- A distance piece in a robot's gripper frame. It holds an 8 mm aluminium carrier plate off a rail of slotted profile.
- The rail is 30 mm wide, of aluminium, with an open slot of 8 mm along its middle. The post stands over the slot.
- An M5 x 25 screw comes through the plate and the post into a nut in the slot, and clamps them with about 4 kN. It needs 6 to 8 mm below the rail's face.
- Joint plates and screw heads stand 9 mm high on the rails, and the carrier plate passes over them.
- The tool should stay light.
- Five on each machine, 5,000 a year.

The height is squeezed from both sides. It must clear the 9 mm screw heads, and an M5 x 25 screw must still reach the nut. At 10 mm the plate passes the heads with 1 mm to spare, and 25 - 8 - 10 = 7 mm of screw go into the slot.

The diameter comes from the slot. A post has to bridge 8 mm and bear on the lips at either side. At 14 mm, with its edges broken by 0.5 mm, about 36 mm² still bear, so 4 kN presses with 110 MPa. The profile's lips stand that; a 10 mm post would leave almost nothing to bear on.

The bore is 5.5 mm, to clear the screw. Aluminium 6061-T6 keeps the tool light and matches the rail. It is a plain ring, turned from bar in two chuckings.

The model, in CadQuery:

```python
"""Carrier post."""

import cadquery as cq

CLEAR = {3: 3.4, 4: 4.5, 5: 5.5, 6: 6.6, 8: 9, 10: 11, 12: 13.5, 16: 17.5, 20: 22}
LEAD_IN = 0.5
CARRIER_POST = 10


result = (
    cq.Workplane("XY")
    .circle(14 / 2)
    .circle(CLEAR[5] / 2)
    .extrude(CARRIER_POST)
    .faces("|Z")
    .edges()
    .chamfer(LEAD_IN)
)
```
